A bench pump's flow is set, and its power switched, by one knob on the front. Users turn it with two fingers and read it against five ticks on the case.

Levels are measured forward from the case's face, on the knob's axis.

- Shaft: 6 mm across, 18 teeth, split by a 1 mm slot. The toothed part runs from 2.3 to 9.3 mm.
- Below the shaft, a 7 mm bush ends at -0.7 mm and an 11.6 mm wide nut at -2.1 mm.
- The knob stands over a round well in the face, 14.8 mm across, and should hide the nut.
- The ticks start 8.6 mm from the axis and must stay visible.
- A pump tube may cross 13 mm in front of the face, and a finger lever lies 12.3 mm to one side.
- Torque: 30 N mm at the switch's click, up to 60 N mm against the end stop.
- The knob is pushed on by hand, without tools or fastenings.
- 30,000 are needed a year.

The knob must grip a split, toothed shaft without a screw, so the bore does the work. It is 5.85 mm at its inner end, 0.15 mm under the shaft, and closes the split slightly as it goes on. Eighteen splines, 5.8 mm long, lie in the shaft's grooves and carry the 60 N mm, so the torque does not depend on friction.

I mould it in ABS. The grip is 10.8 mm across, which leaves about 6.9 mm to the finger lever beside it. The top stands 11.3 mm in front of the face, behind the tube's path. Below the grip the knob narrows to an 8.6 mm neck and then flares to a 13.8 mm skirt. The skirt sinks 0.4 mm into the well, hides the nut and leaves the ticks in view. Neck and skirt cannot be drawn along the axis, so two slides form the outside.

A groove 0.3 mm deep in the top is the pointer.

The model, in CadQuery:

```python
"""Knob. Its bore takes a 6 mm shaft with 18 teeth.

z = 0 is the edge of its skirt, 0.4 mm behind the case's face, and z points forward.
POT_SEAT and KNOB_LEVEL count from the case's seam, 10 mm behind the face.
"""

from math import radians, tan
import cadquery as cq

FINE_DRAFT = 0.5
POT_SEAT = 4.3
KNOB_LEVEL, KNOB_H, KNOB_D, KNOB_NECK, KNOB_SKIRT = 9.6, 11.7, 10.8, 8.6, 13.8
KNOB_RIM, KNOB_CONE, KNOB_GRIP, KNOB_EDGE = 0.8, 3.6, 5, 0.5
KNOB_SEAT, KNOB_TIGHT, SPLINE = 5.8, 0.15, (0.46, 0.4)  # splines of the bore lie in the split shaft's grooves
POINTER = (2.8, 0.7, 0.3)
POT_SHAFT = 6
POT_SHAFT_L = 15
POT_TEETH = 18
POT_KNURL = 7

seat, bore = POT_SEAT + POT_SHAFT_L - KNOB_LEVEL, (POT_SHAFT - KNOB_TIGHT) / 2

knob = (
    cq.Workplane("XZ")
    .polyline([
        (KNOB_SKIRT / 2 - 1.3, 0),
        (KNOB_SKIRT / 2, 0),
        (KNOB_SKIRT / 2, KNOB_RIM),
        (KNOB_NECK / 2, KNOB_CONE),
        (KNOB_NECK / 2, KNOB_GRIP),
        (KNOB_D / 2, KNOB_GRIP),
        (KNOB_D / 2, KNOB_H - KNOB_EDGE),
        (KNOB_D / 2 - KNOB_EDGE, KNOB_H),
        (0, KNOB_H),
        (0, seat),
        (bore, seat),
        (bore + KNOB_SEAT * tan(radians(FINE_DRAFT)), seat - KNOB_SEAT),
        (POT_SHAFT / 2 + 0.3, seat - POT_KNURL + 0.2),
    ])
    .close()
    .revolve(360, (0, 0, 0), (0, 1, 0))
)

splines = (
    cq.Workplane("XY", origin=(0, 0, seat))
    .polarArray(POT_SHAFT / 2, 180 / POT_TEETH, 360, POT_TEETH)
    .rect(*SPLINE)
    .extrude(-KNOB_SEAT, taper=FINE_DRAFT)
)

pointer = (
    cq.Workplane("XY", origin=(0, (KNOB_D - POINTER[0]) / 2, KNOB_H))
    .rect(POINTER[1], POINTER[0])
    .extrude(-POINTER[2])
)

result = knob.union(splines).cut(pointer)
```
